Please design the cover that closes the battery bay on a mower's underside. It must stay tight against hose water (IPX5) and hold the pack up.

Datum: middle of the bay's sealing ledge, which faces down; z is up.

- The cover sits in a recess 150 × 91 mm with 7.5 mm corners, 6.4 mm deep.
- Pilots for 3.5 mm screws are in the ledge at (±64.5, ±34.5).
- A foam gasket, 3 mm thick and 8 mm wide along the edge, lies between ledge and cover. At the corners it widens and runs all round each screw, with a Ø7.4 hole there, so that water past a screw head stays out of the bay. It should be squeezed to 1.9 mm, and no further however hard the screws are driven.
- The pack, 100 × 70 mm, ends at z −1.4. A foam pad of 60 × 40 mm under it needs 5.5 mm of height and pushes down with some tens of newtons.
- Nothing may hang lower than z −12, because grass and stones pass below.

Yearly need: 30,000.

The gasket sets the task: a thin cover must stay flat between screws 129 mm apart. I mould it in PBT-GF30, which is stiff and hardly swells when wet.

The plate is 149 × 90 mm and 2.5 mm thick. Its middle is dished 5 mm outward with sides at 20°. That stiffens the plate and also makes the room for the pad: the inner floor lies at z −6.9, which is 5.5 mm under the pack. The outside ends at z −9.4, above the limit.

At each screw a boss stands 1.9 mm up from the inner face and meets the ledge. The screws then clamp plastic on plastic, and the foam keeps its 1.9 mm. Outside, the screw heads sit in Ø8.6 recesses, 0.8 mm deep. The wall stays at 2.5 mm through the dish, so it cools evenly and warps less.

The part in CadQuery (millimetres):

```python
"""Battery hatch; z = 0 is its inner face, and the bay's ledge lies at z = 1.9."""

import math
import cadquery as cq

DRAFT = 1
RIB_DRAFT = 0.6
SKIN = 2.5  # covers
GASKET_SEAT = 1.9
MEDIUM = 3.5
CLEAR = {MEDIUM: 4.1}
BATTERY_HATCH, BATTERY_PANEL, BATTERY_SCREWS = (149, 90), (132, 65, 14), (129, 69)
PANEL_PROUD = 5


def pad(width, length, radius, z0, depth, draft=DRAFT):
    """A rounded rectangle at z0, extruded downward and narrowing on its way by the draft."""
    outline = cq.Sketch().rect(width, length).vertices().fillet(radius)
    plane = cq.Plane(origin=(0, 0, z0), xDir=(1, 0, 0), normal=(0, 0, -1))
    return cq.Workplane(plane).placeSketch(outline).extrude(depth, taper=draft)


def bosses(places, z0, z1, d, draft=RIB_DRAFT):
    """Round posts or holes from z0 up to z1, of diameter d at z1 and wider at z0 by the draft."""
    height = z1 - z0
    return (
        cq.Workplane("XY", origin=(0, 0, z0))
        .pushPoints(places)
        .circle(d / 2 + height * math.tan(math.radians(draft)))
        .extrude(height, taper=draft)
    )


size = BATTERY_HATCH
panel = BATTERY_PANEL
screws = BATTERY_SCREWS
corner_screws = [(x * screws[0] / 2, y * screws[1] / 2) for x in (-1, 1) for y in (-1, 1)]
inset = 1.8

plate = (
    pad(*size, 6.5, 0, SKIN)
    .union(pad(*panel, -SKIN, PANEL_PROUD, 20))
    .cut(pad(panel[0] - 2 * inset, panel[1] - 2 * inset, panel[2] - inset, 0, PANEL_PROUD, 20))
    .union(bosses(corner_screws, 0, GASKET_SEAT, 7))  # they limit the gasket's squeeze
    .cut(bosses(corner_screws, -SKIN - PANEL_PROUD, -SKIN + 0.8, 8.6, DRAFT))
    .copyWorkplane(cq.Workplane("XY", origin=(0, 0, GASKET_SEAT)))
    .pushPoints(corner_screws)
    .hole(CLEAR[MEDIUM])
)

result = plate
```
